At the tail of a racing quadcopter, one small piece must hold the control antenna and pass landing blows into the frame. The datum is midway between the rear standoffs, on the bottom plate's upper face, in mm.

1. The standoffs are 5 in diameter, at 11.6 to each side. The piece slides down over them.
2. The plate's rear edge is 4.7 aft. The plate is 1.9 thick, with a 2 mm pad beneath; nothing may reach below the pad.
3. The antenna is a T. Its cross tube, 3 in diameter, touches the plate's edge, with its axis 6.2 aft and 1.45 down. Its stem, 2.6 in diameter, runs aft.
4. A soft tail fin stands on this piece with two legs, 7.1 across, round the standoffs. A 0.6 kg craft lands upside down on that fin.
5. A capacitor 10 in diameter lies on top along the centre line, from 7.7 ahead of the datum.
6. The maker prints rigid plastics. We need 500 a year.

The fin's legs press on this piece, so it has to be rigid. PETG is stiff enough and tough, and at 500 a year printing avoids paying for a mould.

Under the legs it is a flat strip 1.5 mm thick, with 5.4 mm holes for the standoffs. The strip lies on the plate, so a blow goes straight through it in compression. A tongue 8 mm wide runs forward under the capacitor.

Behind the plate the strip turns down into a hook with a 3.4 mm groove. The groove is open toward the plate. The antenna is laid in first, and when the holder slides down its standoffs, the plate's edge closes the groove. No clip or glue is needed. The wall behind is 2 mm thick, with a 3 mm hole for the stem. The hook ends level with the pad's underside.

It prints on its flat top, with support only in the hook.

CAD program (CadQuery, mm):

```python
"""Antenna holder. Lies on the bottom plate round the rear standoffs, under the capacitor; its hook holds the control antenna against the plate's edge.

The origin is on the plate's upper face, 18.7 ahead of the middle between the rear standoffs; +y points aft and +z up.
BELLY_Z, DECK_Z and DIPOLE_Z are heights over the ground on which the craft stands.
"""

import cadquery as cq

PLATE = 1.9
STANDOFF_D = 5
BELLY_Z = 4  # underside of the bottom plate
DECK_Z = BELLY_Z + PLATE
REAR_POST = (11.6, 18.7)
TAIL_Y = 23.4
CAPACITOR_Y = 11
DIPOLE_Z = 4.45
DIPOLE_D = 3
DIPOLE_Y = TAIL_Y + DIPOLE_D / 2
HOLDER_EAR, HOLDER_EAR_R, HOLDER_WALL, HOLDER_TONGUE, PRINT_PLAY = 1.5, 3.7, 1, 8, 0.4
PAD_THICKNESS = 2


def both_sides(x, y):
    return [(-x, y), (x, y)]


px, py = REAR_POST
groove, low = DIPOLE_D + PRINT_PLAY, DIPOLE_Z - DECK_Z
back = DIPOLE_Y + groove / 2 + 2 * HOLDER_WALL

ears = cq.Workplane("XY").center(0, py).slot2D(2 * (px + HOLDER_EAR_R), 2 * HOLDER_EAR_R).extrude(HOLDER_EAR)
web = cq.Workplane("XY").center(0, (py + back) / 2).rect(2 * px, back - py).extrude(HOLDER_EAR)
tongue = (
    cq.Workplane("XY")
    .center(0, (CAPACITOR_Y + py) / 2)
    .rect(HOLDER_TONGUE, py - CAPACITOR_Y)
    .extrude(HOLDER_EAR)
)
hook_depth = back - TAIL_Y - PRINT_PLAY
hook = (
    cq.Workplane("XY")
    .center(0, back - hook_depth / 2)
    .rect(2 * px, hook_depth)
    .extrude(-(PLATE + PAD_THICKNESS))
)

channel = (
    cq.Workplane("YZ", origin=(0, DIPOLE_Y, low))
    .moveTo(-groove / 2, -groove / 2)
    .lineTo(0, -groove / 2)
    .threePointArc((groove / 2, 0), (0, groove / 2))
    .lineTo(-groove / 2, groove / 2)
    .close()
    .extrude(1.5 * px, both=True)
)
# for the antenna's stem
stem = cq.Workplane("XZ", origin=(0, DIPOLE_Y, low)).circle(DIPOLE_D / 2).extrude(-2 * groove)

result = (
    ears.union(web)
    .union(tongue)
    .union(hook)
    .cut(channel)
    .cut(stem)
    .faces(">Z")
    .workplane(origin=(0, 0, 0))
    .pushPoints(both_sides(*REAR_POST))
    .hole(STANDOFF_D + PRINT_PLAY)
)
```
